Job: hold up the edge of the robot's top cover where it meets the end cover, so that a foot on the seam does not push it through.

The end cover's upper part slopes at 45°. Your piece goes on its inside, which is slightly hollow, about 500 mm in radius seen from above. Datum is the upper end of that slope. From there the inside face runs down for 21 mm of height before it bends into the upright wall. The top cover's lip arrives from the other side and rests at the datum and just inward of it.

Worst case is 220 N straight down at the datum, from a misstep of 800 N shared with other supports. No fixing may show outside. Both covers are ABS. Eight a robot makes 24,000 a year.

A bent bracket with one leg on the slope and one level shelf does the job. The leg drops 18 mm, so it is 25 mm long at 45° and ends above the bend. The shelf reaches 12 mm inward under the lip.

I mould it in ABS, the same plastic as the covers, so one adhesive suits and both sides expand alike. The leg is bonded. At 24 mm wide it has about 610 mm² of bond; 220 N sends 156 N along the slope, or 0.26 MPa in shear. It also pulls the leg off the slope with another 156 N. That pull acts at the bond's upper edge, 12.7 mm from its middle, so the tension there peaks at about 1.0 MPa. The adhesive must therefore be a tough one: a toughened methacrylate holds several times that on ABS. The width also suits the hollow face: across 24 mm, a 500 mm arc leaves a flat by only 0.14 mm, which the adhesive fills.

The wall is 4 mm throughout, with a 3 mm radius inside the knee, where the load arrives. The faces round the profile taper by 0.6° from mid-width toward both sides, so the piece leaves a simple two-part mould.

CAD program (build123d, mm):

```python
"""Shell ledge."""

import math
from build123d import *

def sin(angle):
    return math.sin(math.radians(angle))


def cos(angle):
    return math.cos(math.radians(angle))


def tan(angle):
    return math.tan(math.radians(angle))


def polar(r, angle, about=(0, 0)):
    return about[0] + r * cos(angle), about[1] + r * sin(angle)


LEDGE = (12, 18, 4, 24)


def rounded(corners):
    """A polygon through (x, y, corner radius)."""
    with BuildSketch() as outline:
        Polygon(*[c[:2] for c in corners], align=None)
        for x, y, r in corners:
            if r:
                fillet(outline.vertices().sort_by_distance((x, y, 0))[0], r)
    return outline.sketch


def knee_ledge(shelf, drop, wall, width):
    """Bonded under an end panel's chamfer; X outward, Y up, from its knee, on which the shell's lip bears."""
    with BuildPart() as ledge:
        with BuildSketch():
            add(rounded([(0, 0, 0), (-shelf, 0, 1), (-shelf, -wall, 1), (-wall * tan(22.5), -wall, 3), (*polar(wall, 225, (drop, -drop)), 1), (drop, -drop, 1)]))
        extrude(amount=width / 2, both=True, taper=0.6)
    return ledge.part


result = knee_ledge(*LEDGE)
```
